A monitor arm turns and slides on this upright. Its foot stands in a 32.2 mm bore, 40 mm deep, and is pulled down on the bore's floor by three M6 screws from below, which reach 20 mm into it on a 10.5 mm radius, 120° apart. Above the bore a clamping collar 23 mm high can be set anywhere over 102 mm of height, and a plastic sleeve 39 mm long always turns directly on top of it. Both are made for a 32 mm outside diameter. A push-in cap with three pegs closes the top. The arm bends the upright with 64 N m in any direction, in a dry office. Make 50,000 a year.

The neighbours add up to the length: 40 mm in the bore, 23 for the collar, 102 of adjustment and 39 for the sleeve make 204, and I take 206 mm.

A plain tube would need inserts for the screws. An extrusion in aluminium 6063-T6 carries three screw ports along its inside instead, so each piece is only sawn, tapped and anodised. The ports are 5 mm, the tapping size for M6, and run right through, so the cap's pegs use them at the top.

The wall is 2.5 mm, and so is the metal round each port, which keeps the section even for the extruder. Without counting the ports, the tube's section modulus is about 1,590 mm³, so 64 N m gives 40 MPa, far below the alloy's yield. The M6 threads are 23 mm deep for the 20 mm of screw.

CAD program (FreeCAD, mm):

```python
"""Pole."""

from math import hypot
import FreeCAD as App
import Part
from FreeCAD import Vector

POLE_D = 32
POLE_L = 206
POLE_WALL, PORT_D, PORT_R, PORT_BOSS = 2.5, 5, 10.5, 5
PORTS = (90, 210, 330)
TAP_D, TAP_DEPTH = 6, 23

ORIGIN, Z = Vector(0, 0, 0), Vector(0, 0, 1)


def at_ports(radius, length):
    """One upright cylinder at each screw port."""
    cylinder = Part.makeCylinder(radius, length, Vector(PORT_R, 0, 0))
    return [cylinder.rotated(ORIGIN, Z, a) for a in PORTS]


def in_corner(edge):
    """Whether an upright edge lies where a port boss meets the tube's bore."""
    c = edge.CenterOfMass
    return abs(hypot(c.x, c.y) + POLE_WALL - POLE_D / 2) < 0.01


# three screw ports inside the tube
# the bore's seam is turned into a boss, so that it leaves no edge on the wall
bore = Part.makeCylinder(POLE_D / 2 - POLE_WALL, POLE_L).rotated(ORIGIN, Z, PORTS[0])
hollow = bore.cut(at_ports(PORT_BOSS, POLE_L))
pole = Part.makeCylinder(POLE_D / 2, POLE_L).cut(hollow).Solids[0]

upright = [e for e in pole.Edges if abs(e.Length - POLE_L) < 0.01]
pole = pole.makeFillet(1.5, [e for e in upright if in_corner(e)])

ports = at_ports(PORT_D / 2, POLE_L)
taps = at_ports(TAP_D / 2, TAP_DEPTH)

result = pole.cut(ports).cut(taps)
Part.show(result)
```
